Where the flat plastic deck of a vehicle meets the two upright legs of its mast, a sharp inner corner collects dirt and looks unfinished, and a small fillet piece is wanted in each: 80 a year. From the mast's centre plane, each leg's inner edge lies at 278 mm and the deck stays flat out to 302 mm, where its rounded side begins. The deck slides forward for service while the mast stays, and a gap of 0.5 mm parts the two; the piece is wiped clean and carries nothing.

The deck comes off and the mast does not, so the piece belongs to the deck. It is bonded there and only stands close to the leg. Its rear face is flat and upright, so it draws away from the mast with the deck.

It is 24 mm wide, which just fills the flat between the leg's inner edge and the deck's rounding. A 38 mm radius sweeps up from the deck. The piece runs 42 mm forward and 62 mm up. Both ends stop in a lip 1.5 mm thick, because an edge run out to nothing would chip and lift its paint.

The section is the same across the width, so one shape serves left and right. Sintered PA12 needs no tool for 80 small pieces a year, and it takes the paint.

The part in CadQuery (millimetres):

```python
"""Mast blend. Sweeps the deck up into a leg of the mast. The origin lies on the deck's rear edge, in the middle of the piece's width,
290 from the mast's centre plane; y runs to the rear and z up."""

import cadquery as cq

wide, long, high, radius, lip = 24, 42, 62, 38, 1.5

result = (
    cq.Workplane("YZ")
    .polyline([(0, 0), (0, high), (-lip, high), (-lip - 2, lip), (-long, lip), (-long, 0)])
    .close()
    .extrude(wide / 2, both=True)
    .edges(cq.selectors.NearestToPointSelector((0, -lip - 2, lip)))
    .fillet(radius)
)
```
